Hangs both fixed contacts of a breaker pole under its upper terminal.

- z = 0: the plane that both contacts bear on from below. The tubular main contact has a 60 mm bore and an M76 x 2 external thread, 20 mm long. The arcing contact has an 18 mm shoulder and an M12 shank that reaches z = 32, with a 29 mm conical washer under its nut.
- z = 65: floor of the terminal's 132 mm recess, with six M8 screws on a 112 mm circle.
- From above, an adsorbent can of 68 mm hangs down to z = 47.
- Surrounding porcelain bore: 150 mm.
- Current: 1,600 A steady, 31.5 kA for 4 s.
- Hot gas rises inside the main contact and must escape sideways.
- SF6 at 0.45 MPa gauge. 900 a year.

This is a conductor, a bracket and a chimney in one, which suits a casting: A356 from a gravity die, machined on its joints and silver-plated.

A tube of 92 mm joins a 132 mm flange, 18 mm thick, to a 15 mm floor that carries the contacts. Its hollow widens from 70 to 76 mm, as draft for the core and as room for the adsorbent can. A threaded skirt below the floor takes the main contact, and an M5 set screw locks it.

Gas passes the floor by six 15 mm holes and leaves through four of 22 mm in the wall. These vents make the narrowest section, about 1,650 mm². It carries 1.0 A/mm², and I reckon that 31.5 kA for 4 s warm it by some 25 K. The nut of the arcing contact gets a 32 mm spot-faced seat.

The part in build123d (millimetres):

```python
"""Contact support. Vented tube under the upper terminal; z = 0 is the underside of the spider that carries both fixed contacts."""

from math import cos, dist, radians, sin
from build123d import *

def polar(radius, angle, centre=(0, 0)):
    return centre[0] + radius * cos(radians(angle)), centre[1] + radius * sin(radians(angle))


def circle_of(diameter, count, start=0, centre=(0, 0)):
    return [polar(diameter / 2, start + 360 * k / count, centre) for k in range(count)]


RUN = 0.06  # a running shaft is this much under its hole
EDGE = 0.5  # chamfer on machined edges
SPOT_FACE = 2  # a bolt's seat is sunk so far into a cast face
THREAD_PITCH = {4: 0.7, 5: 0.8, 6: 1, 8: 1.25, 10: 1.5, 12: 1.75, **dict.fromkeys((16, 64, 76), 2), **dict.fromkeys((18, 20, 24, 30, 33, 36, 68, 80, 95), 1.5)}
LOCK_SCREW = (5, 6)  # ISO 4026
BEAM_H = 240
BEAM_Z = 620
BEAM_TOP = BEAM_Z + BEAM_H
GASKET_FITTED = 2.5
BASE_H = 30
PORCELAIN_H = 532
TERMINAL_T = 20
HOUSING_H = 428
SPIGOT_H = 14
SUPPORT_Z = BEAM_TOP + BASE_H
LOWER_TERMINAL_Z = SUPPORT_Z + PORCELAIN_H
HOUSING_Z = LOWER_TERMINAL_Z + TERMINAL_T
CHAMBER_Z = HOUSING_Z + HOUSING_H
UPPER_TERMINAL_Z = CHAMBER_Z + PORCELAIN_H
CT_Z = HOUSING_Z + SPIGOT_H
CT_COVER = 12
CT_RECESS = (122, 24)
SCREEN_END = 10
LEAD_ROOM = (144, 15)
CT_CORES = 4
CT_CORE_H = 65
CT_WRAP = 4
CT_STEP = CT_CORE_H + 2 * CT_WRAP
SCREEN_Z, CT_STACK = CT_RECESS[1] + CT_COVER, CT_CORES * CT_STEP
SCREEN_FLOOR, JACKET_H = SCREEN_Z + SCREEN_END, LEAD_ROOM[1] + CT_STACK + 2 * GASKET_FITTED
CT_H = SCREEN_FLOOR + JACKET_H + SCREEN_END + CT_COVER
CT_PAD_T = 4
CENTRING_T = 16
PISTON_Z = CT_Z + CT_H + CT_PAD_T + CENTRING_T
OPEN_GAP = 60
PISTON_H = 150
PUFFER_D = 100
PARTITION_T = 24
DEAD_ROOM = 13
HEATING_FLOOR_T = 10
HEATING_H = 44
PISTON_TOP = PISTON_Z + PISTON_H
HEATING_Z = PISTON_TOP + DEAD_ROOM + HEATING_FLOOR_T
PARTITION_Z = HEATING_Z + HEATING_H
CROWN_Z = PARTITION_Z + PARTITION_T
TULIP_H = 43
TULIP_SEAT = 27
TULIP_TOP = TULIP_SEAT + TULIP_H
SUPPORT_LOCK_Z = -11
ARC_TIP_L = 42
ARC_STEM_L = 71
STEM_HOLE = 12.2
STEM_SEAT_D = 32
ARC_TIP_Z = CROWN_Z + TULIP_TOP + OPEN_GAP
SPIDER_Z, SPIDER_T = ARC_TIP_Z + ARC_TIP_L + ARC_STEM_L, 15
FIXED_D = 76
FIXED_THREAD_L = 20
SUPPORT_D, SUPPORT_FLANGE, SUPPORT_SEAT = 92, (132, 18), 3
SUPPORT_H = UPPER_TERMINAL_Z + SUPPORT_SEAT - SPIDER_Z
SUPPORT_SCREWS = circle_of(112, 6)
SPIDER_PORT_D, SPIDER_PORTS, SUPPORT_PORT_D, SUPPORT_PORT_Z = 15, circle_of(45, 6), 22, SPIDER_T + 20
ON_BASE = (Align.CENTER, Align.CENTER, Align.MIN)


def outline(*points, plane=Plane.XY):
    """A closed outline through (u, v) or (u, v, corner radius); a negative radius is a chamfer."""
    with BuildSketch(plane) as sketch:
        Polygon(*[p[:2] for p in points], align=None)
        for radius in sorted({p[2] for p in points if any(p[2:])}):
            spots = [p[:2] for p in points if p[2:] == (radius,)]
            (fillet if radius > 0 else chamfer)([v for v in sketch.vertices() if any(dist((v.X, v.Y), s) < 1e-4 for s in spots)], abs(radius))
    return sketch.sketch


def turn(*points, mode=Mode.ADD):
    """Revolves a half section of (radius, z) or (radius, z, corner radius) about z."""
    revolve(outline(*points, plane=Plane.XZ), Axis.Z, mode=mode)


def boss(diameter, start, end, places=((0, 0),), plane=Plane.XY, mode=Mode.ADD):
    """Round bosses at places on a plane, from start to end along its normal."""
    with Locations(*[plane.location * Pos(u, v, min(start, end)) for u, v in places]):
        Cylinder(diameter / 2, abs(end - start), align=ON_BASE, mode=mode)


def drill(diameter, start, end, places=((0, 0),), plane=Plane.XY):
    boss(diameter, start, end, places, plane, Mode.SUBTRACT)


def cross_hole(diameter, z, angle=0, reach=60):
    """A hole right through the z axis, along angle."""
    drill(diameter, -reach, reach, plane=Plane((0, 0, z), z_dir=(*polar(1, angle), 0)))


def ring(bore, outside, start, end, mode=Mode.ADD):
    turn((bore / 2, start), (outside / 2, start), (outside / 2, end), (bore / 2, end), mode=mode)


def relief(size, z, way):
    """The groove that an outside or inside thread runs out in: two pitches wide, from z along way."""
    pitch = THREAD_PITCH[size]
    ring(size - 1.5 * pitch, size + 1, z, z + 2 * pitch * way, Mode.SUBTRACT)


def lock_hole(z):
    """For the set screw that locks a current-carrying thread."""
    drill(LOCK_SCREW[0], -PUFFER_D / 2, 0, [(0, z)], Plane.YZ)


def support_hollow(stock=0):
    """The cast hollow over the spider."""
    turn((0, SPIDER_T), (35, SPIDER_T, 5), (38 + stock / 30, SUPPORT_H + stock), (0, SUPPORT_H + stock), mode=Mode.SUBTRACT)


r, rim, under = SUPPORT_D / 2, (SUPPORT_FLANGE[0] - RUN) / 2, SUPPORT_H - SUPPORT_FLANGE[1]
with BuildPart() as support:
    turn((0, 0), (FIXED_D / 2, 0), (FIXED_D / 2, -FIXED_THREAD_L, -EDGE), (r, -FIXED_THREAD_L, 5), (r, under, 3), (rim, under, 3), (rim, SUPPORT_H, -EDGE), (0, SUPPORT_H))
    support_hollow()
    relief(FIXED_D, 0, -1)
    drill(STEM_HOLE, 0, SPIDER_T)
    drill(STEM_SEAT_D, SPIDER_T - SPOT_FACE, SPIDER_T)
    drill(SPIDER_PORT_D, 0, SPIDER_T, SPIDER_PORTS)
    for angle in (0, 90):
        cross_hole(SUPPORT_PORT_D, SUPPORT_PORT_Z, angle)
    drill(8, under, SUPPORT_H, SUPPORT_SCREWS)
    lock_hole(SUPPORT_LOCK_Z)

result = support.part
```
